This piece hangs a rotor boom under a drone's port wing. Datum: its centre plane, y aft, z up, x outboard.

- Slit metal sleeve, 40 mm outside, at z 441, y 822 to 1208. Two 36 mm tubes enter its ends, as far as y 975 and y 1024, and must be gripped through it. It has 17 mm cross holes at both wing bolts, and a 3.3 mm hole in each side at y 1119.
- Wing bolts: M6, x 2.2, y 845 and x −2.1, y 1119; heads at z 470, fitted from below. The wing's underside closes the top.
- Boom skins, 59 mm wide, end at y 863 and 1177 (z 405), 801 and 1231 (z 500).
- Each end holds a 36 × 13 mm connector at z 478 and admits a 14 × 6.5 mm locating tongue, its underside at z 409.5, locked by an M4 screw from below, at y 880 and y 1150.
- Leads enter from the wing at y 976 to 1022. The booms draw cooling air from here.

Load: 200 N upward at y 150 or y 1705. 100 a year. Our largest print fits 380 × 280 × 380 mm.

Clamps, connector holders, tongue seats and air slots in one slim fairing would take many pieces if cut or bent. At 100 a year no mould pays, so I print it whole in PA12. At about 429 mm it is too long to lie flat; tilted 55° it needs 362 × 289 mm.

The shell is 2 mm thick. The metal sleeve carries the boom's bending, and the nylon holds the sleeve:

- Four rings, 14 mm wide and 4.5 mm thick, are split by 2.4 mm slits. M4 screws close two on each tube, with their nuts held in pockets.
- A small side screw pins the sleeve while the booms are out.
- Posts carry the wing bolts. The front rotor puts at most 200 × 695 / 274 = 507 N on the rear bolt, or 6.4 MPa under a 12 mm washer.

Windows beside the posts pass the leads over the clamps. Four 40 × 5 mm slots in the keel let in air.

The model, in CadQuery:

```python
"""Pylon port."""

import math
import cadquery as cq

WALL = 1.2
SEAM = 0.085  # half the bond line between two skins
BOND = 0.14  # bond line round ribs and formers
GAP = 0.6  # round hatches and between parts that come apart
POD_DRAFT = 1.5
WING_Y, WING_Z, INCIDENCE = 801, 511, 1
CHORD, THICK, CAMBER, STRAIGHT_AFT = 415, 0.15, 0.04, 0.76
BOOM_X, SPLAY = 562.5, 0.9
PYLON_HALF, PYLON_LOW = 29.5, 405
PYLON_FRONT, PYLON_REAR = (864, 802), (1176, 1230)  # y at the bottom and at PYLON_TOP
PYLON_TOP = 500
BOOM_RIB_X = 578
TUBE_Z = 441
BOOM_SLEEVE = (40, 35)
BOOM_SLEEVE_Y = (822, 1208)
INLET = (5, 40)
INLET_X = 8
INLET_Y = (920, 1078)
PYLON_WALL = 2
PYLON_BOLT_Y = (845, 1119)
PYLON_BOLT_Z = 470
PYLON_RING, PYLON_RIB, BOLT_POST, LEAD_WAY = 4.5, 14, (13, 20), (40, 9)  # rings round the sleeve, and the posts for the wing's bolts with a window on each side
PYLON_HOODS = (780, 812), (1204, 1260)  # close the pylon's top where the wing doesn't
PYLON_NEST = -55  # tilt at which the pylon fits the printer's chamber in one piece
CLAMP_SLIT = 2.4
CLAMP_GRIP = 43.5
SLEEVE_PIN_X = 26.5
CLAMPS, REAR_CLAMP, REAR_CLAMP_GRIP = ((865, 466), (966, 466), (1032, 416)), (1172, 466), 32
TONGUE = (14, 66, 6.5)
TONGUE_Z = 409.5
LOCK_AT = -58
LOCK_Z = 407
SLED_FLANGE = (17, 20)
SLED_PLAY = 0.3
BOOM_PLUG = (36, 20, 13)
BOOM_PLUG_Z = 478
PLUG_FLANGE = 1.5
HOLDER_WALL = 1.6
tan, sin, cos = (lambda a, f=f: f(math.radians(a)) for f in (math.tan, math.sin, math.cos))
X, Y, Z = cq.Vector(1, 0, 0), cq.Vector(0, 1, 0), cq.Vector(0, 0, 1)
WING = cq.Location((0, WING_Y, WING_Z), (1, 0, 0), -INCIDENCE)
TO_BOOM = cq.Location((0, 0, 0), (0, 0, 1), SPLAY) * cq.Location((-BOOM_X, 0, 0))  # into the boom's frame


def moved(place, point):
    return cq.Vector((place * cq.Location(point)).toTuple()[0])


def steps(a, b, count):
    return [a + (b - a) * k / count for k in range(count + 1)]


def curve(plane, origin, points):
    """A workplane with a spline through evenly weighted points."""
    return cq.Workplane(plane, origin=origin).spline(points, parameters=list(range(len(points))))


def block(x, y, z):
    return cq.Workplane("XY", origin=(x[0], y[0], z[0])).box(x[1] - x[0], y[1] - y[0], z[1] - z[0], centered=False)


def rod(d, at, way, length):
    """A cylinder, its seam turned away from the part's main planes."""
    at = cq.Vector(at)
    return cq.Workplane(obj=cq.Solid.makeCylinder(d / 2, length, at, way).rotate(at, at + way, 37))


def bored(part, seats, d, before, depth):
    """Holes along screws, from before their heads' seats to a depth under them."""
    for at, way in seats:
        part = part.cut(rod(d, at - way * before, way, before + depth))
    return part


def foil(s, thick, camber, side):
    """Height of the upper (1) or lower (-1) face at a share s of the chord: a four-digit section that runs straight to its trailing edge."""
    def naca(s):
        mean = camber * (s * (0.8 - s) / 0.16 if s < 0.4 else (0.2 + 0.8 * s - s * s) / 0.36)
        return mean + side * 5 * thick * (0.2969 * math.sqrt(s) - 0.126 * s - 0.3516 * s ** 2 + 0.2843 * s ** 3 - 0.1036 * s ** 4)
    slope = (naca(STRAIGHT_AFT + 0.001) - naca(STRAIGHT_AFT)) / 0.001
    return naca(min(s, STRAIGHT_AFT)) + slope * max(s - STRAIGHT_AFT, 0) - s * (naca(STRAIGHT_AFT) + slope * (1 - STRAIGHT_AFT))


def height(y, side):
    """Inner face of a skin at y."""
    lead, chord = WALL, CHORD - 2 * WALL
    return chord * foil(min(max((y - lead) / chord, 0), 1), THICK, CAMBER, side) + side * SEAM


def on_skin(y, side, out=WALL):
    """A point on the skin's outside, over y of its inside."""
    normal = cq.Vector(0, height(y - 1, side) - height(y + 1, side), 2).normalized() * side
    return cq.Vector(0, y, height(y, side)) + normal * out


def quarter(power, count):
    """Across and up, 0 to 1, of a quarter of a full oval, from its side to its top."""
    turns = [90 * (t + 0.06 * min(power - 2, 2) * math.sin(2 * math.pi * t) / 2) for t in steps(0, 1, count)]
    return [(cos(a) * (r := (abs(cos(a)) ** power + abs(sin(a)) ** power) ** (-1 / power)), sin(a) * r) for a in turns]


def oval(half, low, top, power):
    """Half a boom section as (x, z), from top to bottom."""
    mid, high, points = (low + top) / 2, (top - low) / 2, quarter(power, 8)
    return [(half * a, mid + b * (high - tan(POD_DRAFT) * half * a)) for a, b in points[::-1] + [(a, -b) for a, b in points[1:]]]


PYLON_BOLTS = [(moved(TO_BOOM, cq.Vector(BOOM_RIB_X, y, PYLON_BOLT_Z)), Z) for y in PYLON_BOLT_Y]
CLAMP_SEATS = [(cq.Vector(23, y, z), X * -1) for y, z in CLAMPS]
REAR_CLAMP_SEATS = [(cq.Vector(-23, *REAR_CLAMP), X)]  # from the inboard side, into a nut inside the pylon
LOCK_SEAT = cq.Vector(0, LOCK_AT, LOCK_Z)
PLUG_FACE = SLED_FLANGE[0] - PLUG_FLANGE
SOCKET_FACE = PLUG_FACE - GAP
PIN_SEATS = [(cq.Vector(SLEEVE_PIN_X, PYLON_BOLT_Y[1], TUBE_Z), X * -1)]  # this screw's point pins the sleeve, and stops short of the tube


def at_roots(shape):
    """The shape at the boom's front root, facing forward, and at its tail root."""
    front = shape.rotate((0, 0, 0), (0, 0, 1), 180).translate((0, BOOM_SLEEVE_Y[0], 0))
    return front.union(shape.translate((0, BOOM_SLEEVE_Y[1], 0)))


def slant(ends, z):
    """y of the pylon's front or rear face at z."""
    return ends[0] + (ends[1] - ends[0]) * (z - PYLON_LOW) / (PYLON_TOP - PYLON_LOW)


def connector_block(y0, y1, grow=0):
    """The boom connector's section, grown all round, between two y of a root's frame."""
    wide, high = BOOM_PLUG[0] / 2 + grow, BOOM_PLUG[2] / 2 + grow
    return block((-wide, wide), (y0, y1), (BOOM_PLUG_Z - high, BOOM_PLUG_Z + high)).edges("|Y").fillet(2 + grow)


def under_wing(y0, y1, by):
    """The wing's lower face between two y, and some way off it, as points (y, z)."""
    points = [moved(WING, on_skin(y0 + (y1 - y0) * t ** 1.5 - WING_Y, -1, WALL + by)) for t in steps(0, 1, 16)]
    return [(p.y, p.z) for p in points]


def trough(wall, y0=780, y1=1250):
    """The pylon's section, so far inside its face."""
    keel = oval(PYLON_HALF - wall, PYLON_LOW + wall, PYLON_TOP - wall, 3.4)[8:]
    run = keel + [(-x, z) for x, z in keel[-2::-1]]
    return curve("XZ", (0, y0, 0), run).lineTo(run[-1][0], 520).lineTo(run[0][0], 520).close().extrude(y0 - y1)


def nut_pocket(at, way, depth):
    """Keeps an M4 nut from turning."""
    return cq.Workplane(cq.Plane(at, Y, way)).polygon(6, 2 * 3.65 / cos(30)).extrude(depth)


def pylon_ribs():
    """All that stands inside the pylon's shell: its hoods, a ring at each clamp and at the pin screw, a saddle at each wing bolt, the sockets' holders and the seats for the tongues."""
    ring, wide = BOOM_SLEEVE[0] + 0.3 + 2 * PYLON_RING, (-2 * PYLON_HALF, 2 * PYLON_HALF)
    root = block(wide, (SOCKET_FACE - BOOM_PLUG[1], SLED_FLANGE[1] + 5), [BOOM_PLUG_Z + k * (BOOM_PLUG[2] / 2 + HOLDER_WALL) for k in (-1, 1)])
    root = root.union(block((-TONGUE[0] / 2 - 3, TONGUE[0] / 2 + 3), (LOCK_AT - 10, LOCK_AT + 10), (PYLON_LOW - 5, TONGUE_Z + 4.5)))
    crown = oval(PYLON_HALF - PYLON_WALL - 1, PYLON_LOW, PYLON_TOP - PYLON_WALL - 1, 3.4)[:9]
    arch = [(-x, z) for x, z in crown[:0:-1]] + crown
    front_hood, rear_hood = (block(wide, span, (BOOM_PLUG_Z, PYLON_TOP + 10)) for span in PYLON_HOODS)
    ribs = front_hood.union(rear_hood).cut(curve("XZ", (0, 770, 0), arch).close().extrude(-500))
    for y, z in (*CLAMPS, REAR_CLAMP):
        ribs = ribs.union(rod(ring, (0, y - PYLON_RIB / 2, TUBE_Z), Y, PYLON_RIB))
        ribs = ribs.union(block(wide, (y - PYLON_RIB / 2, y + PYLON_RIB / 2), (TUBE_Z - 5, z + PYLON_RIB / 2) if z > TUBE_Z else (PYLON_LOW - 5, TUBE_Z + 5)))
    for at, _ in PYLON_BOLTS:
        (post, long), y = (size / 2 for size in BOLT_POST), round(at.y)
        window = block((-LEAD_WAY[0] / 2, LEAD_WAY[0] / 2), (y - 5, y + 5), (BOOM_PLUG_Z - LEAD_WAY[1] / 2, BOOM_PLUG_Z + LEAD_WAY[1] / 2))
        ribs = (
            ribs.union(block(wide, (y - 4, y + 4), (TUBE_Z - 5, PYLON_TOP + 10)))
            .cut(window.edges("|Y").fillet(3))
            .union(block((at.x - long, at.x + long), (y - long, y + long), (TUBE_Z, PYLON_BOLT_Z + 3)))
            .union(block((at.x - post, at.x + post), (y - long, y + long), (PYLON_BOLT_Z, PYLON_TOP + 10)))
        )
    for at, way in PIN_SEATS:
        ribs = ribs.union(rod(ring, (0, at.y - BOLT_POST[1] / 2, TUBE_Z), Y, BOLT_POST[1]))
        ribs = ribs.union(rod(12, at - way * 5, way, 12))
    return ribs.union(at_roots(root))


def pylon():
    """Hangs the boom sleeve under the wing, in four split clamps, two on each boom's tube. Its ends are open, and the leads run over the clamps."""
    line = under_wing(WING_Y + 6, WING_Y + CHORD - 20, BOND)
    wing = (
        curve("YZ", (BOOM_X + 15 - 45, 0, 0), line)
        .lineTo(line[-1][0], line[-1][1] + 30)
        .lineTo(line[0][0], line[0][1] + 30)
        .close()
        .extrude(90)
    )
    wing = cq.Workplane(obj=wing.val().moved(TO_BOOM))
    corners = [(slant(face, z), z) for face, z in ((PYLON_REAR, PYLON_TOP + 1), (PYLON_REAR, PYLON_LOW - 1), (PYLON_FRONT, PYLON_LOW - 1), (PYLON_FRONT, PYLON_TOP + 1))]
    side = cq.Workplane("YZ", origin=(-40, 0, 0)).polyline(corners).close().extrude(80)
    room, back = trough(PYLON_WALL, 770, 1260).cut(pylon_ribs()), SOCKET_FACE - BOOM_PLUG[1]
    holder = connector_block(back + 1, SOCKET_FACE - PLUG_FLANGE, HOLDER_WALL - 0.1)
    openings = (
        connector_block(back - 1, SLED_FLANGE[1], 0.1)
        .union(connector_block(SOCKET_FACE - PLUG_FLANGE, SLED_FLANGE[1], PLUG_FLANGE + SLED_PLAY))
        .union(block((-TONGUE[0] / 2 - 0.2, TONGUE[0] / 2 + 0.2), (LOCK_AT - 11, LOCK_AT + 11), (TONGUE_Z - 0.1, TONGUE_Z + 5)))
    )
    part = trough(0).intersect(side).cut(wing).cut(room.solids())
    part = part.union(at_roots(holder)).cut(at_roots(openings))
    part = part.cut(at_roots(rod(4.4, LOCK_SEAT, Z, 5))).cut(at_roots(rod(8.4, LOCK_SEAT - Z * 5, Z, 5)))
    part = part.cut(rod(BOOM_SLEEVE[0] + 0.3, (0, 780, TUBE_Z), Y, 470))
    part = bored(part, PYLON_BOLTS, 6.6, 0, 40)
    part = bored(part, PYLON_BOLTS, 12.5, 80, 0)
    for at, _ in CLAMP_SEATS + REAR_CLAMP_SEATS:
        reach = 9 + 15 * (at.z < TUBE_Z)
        part = part.cut(block((-CLAMP_SLIT / 2, CLAMP_SLIT / 2), (at.y - reach, at.y + reach), sorted((TUBE_Z, TUBE_Z + (at.z - TUBE_Z) * 2))))
    part = bored(part, CLAMP_SEATS, 4.4, 0, 60)
    part = bored(part, REAR_CLAMP_SEATS, 4.4, 0, 43)
    part = bored(part, CLAMP_SEATS + REAR_CLAMP_SEATS, 9.6, 15, 0)
    part = bored(part, PIN_SEATS, 4, 0, 10)
    part = bored(part, PIN_SEATS, 6.4, 10, 0)
    for at, way in shifted(CLAMP_SEATS, CLAMP_GRIP):
        part = part.cut(nut_pocket(at, way, 10))
    for at, _ in shifted(REAR_CLAMP_SEATS, REAR_CLAMP_GRIP):  # its nut drops in from above
        part = part.cut(block((at.x, at.x + 5.4), (at.y - 3.65, at.y + 3.65), (at.z - 4.2, at.z + 12)))
    inlets = (
        cq.Workplane("XY", origin=(0, 0, PYLON_LOW - 1))
        .pushPoints([(k * INLET_X, y) for y in INLET_Y for k in (-1, 1)])
        .slot2D(INLET[1], INLET[0], 90)
        .extrude(2 * PYLON_WALL + 2)
    )
    return part.cut(inlets)


def make_pylon_port():
    """It is built aslant, as it lies in the printer."""
    return pylon().rotate((0, 0, 0), (1, 0, 0), PYLON_NEST)


def shifted(seats, by):
    return [(at + way * by, way) for at, way in seats]


result = make_pylon_port()
```
